Beside each mast column of a robot, a sheet-steel guard hides moving cables and ends at head height with a bare edge. Design the piece that finishes it.

Datum: front edge of the column's outer face, at the guard's top; x aft, y outward, z up, in mm.
- Column: outer face at y = 0, from x = 0 to 250, wall 5, aluminium. It continues upward.
- Guard: sheet 1.5 thick. Its front face is at x = -106 and reaches in to y = -32. Its outer face is at y = 1.5.
- The lift carriage passes inside. Its screw heads come forward to x = -40.5 at y from -55 to -5, and its cables come out to y = -43.
- People brush past, and totes may knock it; no other load.
- Right and left sides are mirrored. One part number for both is wanted.
- 400 a year.

This is a cover that gets knocked, close to moving parts, so I choose acetal: it needs no paint and gives a little. For 400 a year, pieces sawn from bar and milled need no mould.

The cap is 364 mm long and 70 high. It stands 5 mm proud of the guard's front and 12.5 mm proud of its outer face, so a hand meets the plastic before the sheet's edge. Left square from the mill, the plastic's own edges would be sharp too, so those round its front, outer and rear faces are rounded by 2 mm, top and bottom alike.

In front it is 46 mm deep and closes the corner over the guard. That deep part ends at x = -45, 4.5 mm short of the carriage's screw heads, and its inner face at y = -32 clears the cables by 11 mm. From there aft only a 14 mm bar lies on the column, with an 8 mm deep relief in its back.

Two M4 screws with sunk heads sit at mid-height. The cap is therefore symmetrical top to bottom, and fits the other side turned over.

CAD program (OpenSCAD, mm):

```openscad
// Guard cap.

$fn = 96;
eps = 0.01;

CLEAR = 4.5;  // M4
CAP_HEAD = 7;

CHEEK_Y = 318;
COLUMN_Y = [298, 350];
GUARD_X = [84, 225];
CAP_X = [GUARD_X[0] - 5, 145, 443];
CAP_Y = [CHEEK_Y, 364];
CAP_H = 70;
CAP_RELIEF = [228, 395, 8];  // from x, to x, depth
CAP_ROUND = 2;  // on the edges that people brush past
CAP_SCREWS = [212, 412];

inner = CAP_Y[0] - COLUMN_Y[1];
out = CAP_Y[1] - COLUMN_Y[1];

function arc(x, y, r, from) =
    [for (i = [0 : $fn / 4]) let (a = from + i * 360 / $fn) [x + r * cos(a), y + r * sin(a)]];

// a ball with a point at each pole, so that it reaches its full height
module ball(r) {
    rotate_extrude()
        intersection() {
            circle(r);
            translate([0, -r]) square([r, 2 * r]);
        }
}

// the edges round the front, rear and outer faces
module rounded_block() {
    hull()
        for (x = [CAP_X[0] + CAP_ROUND, CAP_X[2] - CAP_ROUND],
             z = [CAP_H / 2 - CAP_ROUND, -CAP_H / 2 + CAP_ROUND]) {
            translate([x, out - CAP_ROUND, z])
                ball(CAP_ROUND);
            translate([x, inner - eps, z])
                rotate([-90, 0, 0])
                    cylinder(r = CAP_ROUND, h = out - CAP_ROUND - inner + eps);
        }
}

module profile() {
    polygon(concat(
        arc(CAP_X[0] + CAP_ROUND, inner + CAP_ROUND, CAP_ROUND, 180),
        [
            [CAP_X[1], inner],
            [CAP_X[1], 0],
            [CAP_RELIEF[0], 0],
            [CAP_RELIEF[0], CAP_RELIEF[2]],
            [CAP_RELIEF[1], CAP_RELIEF[2]],
            [CAP_RELIEF[1], 0]
        ],
        arc(CAP_X[2] - CAP_ROUND, CAP_ROUND, CAP_ROUND, 270),
        [
            [CAP_X[2], out + 1],
            [CAP_X[0], out + 1]
        ]
    ));
}

module counterbored(x) {
    translate([x, out, 0])
        rotate([90, 0, 0]) {
            translate([0, 0, -eps])
                cylinder(d = CLEAR, h = out + 2 * eps);
            translate([0, 0, -eps])
                cylinder(d = CAP_HEAD + 1, h = 4.5 + eps);
        }
}

// x = 190 is the column's front edge, y = 0 its outer face, and z = 0 the cap's
// mid-height, 35 above the guard's top; the left one is the same piece turned over.
module guard_cap() {
    difference() {
        intersection() {
            rounded_block();
            linear_extrude(CAP_H + 2, center = true) profile();
        }
        for (x = CAP_SCREWS) counterbored(x);
    }
}

guard_cap();
```
